- A smooth guard over the edge of a robot's round housing, hiding the lid joint and screw heads beneath it from splashes and hands.
- Datum: the housing's vertical axis, its top face, and the bearing of the cover's middle.
- It fixes to two flat seats, 21.5° either side of the middle, each square to its own bearing and 374 mm from the axis. Each has an M5 thread 13 mm below the top face.
- It must clear the housing's rim (radius 368 mm, 27 mm high) and a lid of radius 364 mm whose screw heads stand 10 mm above the top face.
- Mounting lugs at both ends reach 262 mm from the axis, measured along the middle bearing.
- Carries only its own weight; hosed down.
- 600 a year.

A large, light shell with no load suits vacuum forming, and 600 a year need only one simple tool. ABS sheet forms well and leaves a washable skin 3 mm thick.

- The section is a round bulge of 54 mm radius, centred 338 mm from the axis. It is cut off at radius 346 mm, so it is less than a half circle and comes off the tool without an undercut.
- The ends are cut along a straight line 282 mm from the axis, which leaves about 20 mm to the lugs.
- Two upright grooves bring the skin in to the seats. Their floors lie 377.3 mm out, almost 15 mm inside the bulge, so the screw heads sit below the surface. The grooves also stiffen the shell, and their 29° flanks help it release.
- The router trims the edge, and two 5.5 mm holes take the screws.
- The shell screens the lid joint from above and from outside only. Its ends are open, and its upper edge stands about 38 mm above the lid's screw heads, so a hose or a hand can still reach in from the lid's side. Keeping water out is left to the lid's own O-ring.
- So the cover as drawn misses the brief: it doesn't keep splashes and hands off the joint and the screw heads. An upright ABS strip, 36 mm high, must be cemented inside the upper edge, which leaves 2 mm over the screw heads, and an ABS plate across each end, cut to clear the rim and the lid.

The model, in FreeCAD:

```python
"""Rim cover. z runs up the housing's axis from 327 mm below its top face; the cover's middle lies along +y."""

import math
import FreeCAD as App
import Part
from FreeCAD import Vector

CLEAR = {3: 3.4, 4: 4.5, 5: 5.5, 6: 6.6}
COVER_R, COVER_Z, COVER_ROUND, COVER_T, COVER_EDGE, COVER_CHORD = 338, 325, 54, 3, 346, 282
GROOVE_ANGLE, GROOVE_T, GROOVE_W, GROOVE_FLARE, COVER_SEAT, COVER_SCREW_Z = 21.5, 3.3, 14, 29, 374, 314
GROOVE_R = COVER_SEAT + GROOVE_T


def polar(radius, angle):
    return radius * math.cos(math.radians(angle)), radius * math.sin(math.radians(angle))


GROOVES = [90 + side * GROOVE_ANGLE for side in (-1, 1)]


def cover_body(inset, chord):
    """The rim cover's outside (inset 0) or the face of its forming tool (inset COVER_T), from the chord outward along +y."""
    radius = COVER_ROUND - inset
    edge = polar(radius, 84)
    flare = math.tan(math.radians(GROOVE_FLARE))
    floor = COVER_SEAT if inset else GROOVE_R
    half = GROOVE_W / 2 + inset * math.tan(math.radians(45 - GROOVE_FLARE / 2))

    bottom = Vector(COVER_R + edge[0], 0, COVER_Z - edge[1])
    top = Vector(COVER_R + edge[0], 0, COVER_Z + edge[1])
    arc = Part.Arc(bottom, Vector(COVER_R + radius, 0, COVER_Z), top).toShape()
    section = Part.Face(Part.Wire([arc, Part.makeLine(top, bottom)]))
    body = section.revolve(Vector(0, 0, 0), Vector(0, 0, 1), 180)
    size = 2 * (COVER_R + COVER_ROUND)
    body = body.common(Part.makeBox(size, size, size, Vector(-size / 2, chord, COVER_Z - size / 2)))

    # The groove is drawn along +x, then turned to its bearing
    z = COVER_Z - 2 * COVER_ROUND
    corners = [(floor, -half), (floor + 30, -half - 30 * flare), (floor + 30, half + 30 * flare), (floor, half)]
    outline = Part.makePolygon([Vector(x, y, z) for x, y in corners + corners[:1]])
    groove = Part.Face(outline).extrude(Vector(0, 0, 4 * COVER_ROUND))
    floor_corners = [e for e in groove.Edges
                     if abs(e.CenterOfMass.x - floor) < 0.01 and abs(e.CenterOfMass.y) > 1]
    groove = groove.makeFillet(4 + inset, floor_corners)
    for angle in GROOVES:
        body = body.cut(groove.rotated(Vector(0, 0, 0), Vector(0, 0, 1), angle))

    # Round the grooves' rims, but not the edges on the chord
    rims = [e for e in body.Edges
            if isinstance(e.Curve, Part.BSplineCurve) and e.CenterOfMass.y > chord + 1]
    return body.makeFillet(COVER_T + 2 - inset, rims)


cover = cover_body(0, COVER_CHORD)
cover = cover.cut(cover_body(COVER_T, COVER_CHORD - 5))
cover = cover.cut(Part.makeCylinder(COVER_EDGE, 2 * COVER_Z))
for angle in GROOVES:
    start = Vector(*polar(GROOVE_R + 1, angle), COVER_SCREW_Z)
    inward = Vector(*polar(-1, angle), 0)
    cover = cover.cut(Part.makeCylinder(CLEAR[5] / 2, COVER_T + 2, start, inward))

result = cover
Part.show(result)
```
